A folding drone arm is locked open by a ring that the customer turns by hand, often with wet gloves. Please design that ring. Positions are along the arm from the hinge's butting faces, outboard positive.

The fixed half has a 38 x 2 stub trapezoidal male thread from -11 to -2. The moving half has a 36 mm collar up to +13, then a 45 degree cone down to a 34 mm barrel. At +16 the barrel carries an O-ring, 1.5 mm cord on a 31.5 mm root. A rivet head on the barrel begins at +51. To fold, the ring must slide clear of everything below +15, and it must never come off the arm.

It has to draw the faces shut with about 500 N from 4 N m of hand torque, hold 18 N m of bending at full thrust, and not shake loose. We need 1,200 a year.

The ring works as a union nut. Its thread pulls on the fixed half, and a 45 degree shoulder inside seats on the cone behind the collar, so it centres the joint as it closes it. Both halves and the ring are anodised, and thread and cone are greased, for a friction of 0.15. Thread and cone together then act at about 7 mm, so 4 N m gives some 560 N. Dry, at 0.3, it would be only some 300 N, so the customer must keep them greased.

At 34 mm long it slides back until it meets the rivet head, with its near end at +17. So the arm folds and the ring can't be lost.

Past the shoulder, a lip of 34.2 mm bore squeezes the O-ring by 10%. It does so only in the last turn and a half, so the ring spins freely until it is nearly tight.

Everything is concentric, which makes it a lathe part in 6061-T6. The thread runs into a relief, chamfered so that the last turn ends blunt. Twelve flutes, 0.6 mm deep, are milled into the 42 mm outside for grip and still leave 1.15 mm of wall over the relief.

The part in CadQuery (millimetres):

```python
"""Lock sleeve. A union nut: screwed onto the fork, its shoulder centres on the cone behind the tongue's collar and draws the butting faces shut,
with 560 N at 4 N m, greased. Its lip rides onto the O-ring in the last turn and a half only. The fork is the hinge's fixed half, the tongue its moving half.
z runs outboard from the ring's near end, which lies at -11 from the butting faces when the ring is tight."""

from math import copysign, radians, tan
import cadquery as cq

COLLAR_D = 36
COLLAR_X = 13
THREAD_D, THREAD_PITCH, THREAD_X, RELIEF_W = 38, 2, (-11, -2), 3  # a stub trapezoidal thread on the fork
THREAD_ROOTS, THREAD_TIP, THREAD_PHASE = (36.2, 38.2), 0.8, (0.95, 0)  # its grooves in fork and sleeve, with 0.14 of end play
SLEEVE_D = 42
SLEEVE_L = 34
SLEEVE_BORE = 36.4
SLEEVE_LIP = 34.2
SLEEVE_THREAD_L = 10
FLUTES, FLUTE_D, FLUTE_DEPTH, SLEEVE_BAND = 12, 6, 0.6, 6
RIDGE_FLANK = 15
RUN_OUT = 30  # the chamfer where the thread meets its relief, from the face, so that its last turn ends blunt; the mouth's is 45


def turned(points):
    """A body of revolution from (radius, place along the axis) points."""
    return cq.Workplane("XZ").polyline(points).close().revolve(360, (0, 0, 0), (0, 1, 0))


def thread_form(root, crest, crest_w, start, turns, pitch):
    """Turns of a trapezoidal groove about z, from the radius root to its narrow end at crest."""
    half = crest_w / 2 + abs(crest - root) * tan(radians(RIDGE_FLANK))
    path = cq.Wire.makeHelix(pitch, turns * pitch, crest, center=cq.Vector(0, 0, start))
    return (
        cq.Workplane("XZ")
        .polyline([(root, start - half), (crest, start - crest_w / 2), (crest, start + crest_w / 2), (root, start + half)])
        .close()
        .sweep(cq.Workplane(obj=path), isFrenet=True)
    )


def run_out(bore, r):
    """How long the chamfer is that takes an inside thread from its bore's radius out to r."""
    return (r - bore) * tan(radians(RUN_OUT))


def thread_relief(bore, r, span):
    """The groove that an inside thread runs into, about z; its flank at the span's second end is chamfered."""
    far, near = span
    crest = near + copysign(run_out(bore, r), near - far)
    return turned([(0, far), (r, far), (r, near), (bore, crest), (0, crest)])


def collar_cone(d):
    """The point at that diameter on the 45 degree cone behind the tongue's collar."""
    return d / 2, COLLAR_X + (COLLAR_D - d) / 2


SLEEVE_WAIST, RELIEF_D, RELIEF_SPAN = SLEEVE_D / 2 - 0.7, THREAD_D + 0.5, (SLEEVE_THREAD_L + RELIEF_W, SLEEVE_THREAD_L)
SLEEVE_OUTSIDE = [(SLEEVE_WAIST - 0.3, 0), (SLEEVE_WAIST, 0.3), (SLEEVE_WAIST, SLEEVE_BAND), (SLEEVE_D / 2, SLEEVE_BAND + 0.7),
                  (SLEEVE_D / 2, SLEEVE_L - 1), (SLEEVE_D / 2 - 1, SLEEVE_L)]
SLEEVE_SHOULDER = [(r, x - THREAD_X[0]) for r, x in (collar_cone(SLEEVE_BORE), collar_cone(SLEEVE_LIP))]
SLEEVE_INSIDE = [(RELIEF_D / 2, 0), (SLEEVE_BORE / 2, (RELIEF_D - SLEEVE_BORE) / 2), *SLEEVE_SHOULDER, (SLEEVE_LIP / 2, SLEEVE_L)]
FLUTE_R = SLEEVE_D / 2 + FLUTE_D / 2 - FLUTE_DEPTH

sleeve = turned([*SLEEVE_OUTSIDE, *reversed(SLEEVE_INSIDE)])
sleeve = sleeve.cut(thread_relief(SLEEVE_BORE / 2, RELIEF_D / 2, RELIEF_SPAN))
for n, turns in (*((n, 1) for n in range(-1, 5)), (5, 0.5)):
    sleeve = sleeve.cut(
        thread_form(SLEEVE_BORE / 2 - 0.3, THREAD_ROOTS[1] / 2, THREAD_TIP, THREAD_PHASE[1] + n * THREAD_PITCH, turns, THREAD_PITCH)
    )
flutes = cq.Workplane("XY").polarArray(FLUTE_R, 0, 360, FLUTES).circle(FLUTE_D / 2).extrude(SLEEVE_L)

result = sleeve.cut(flutes)
```
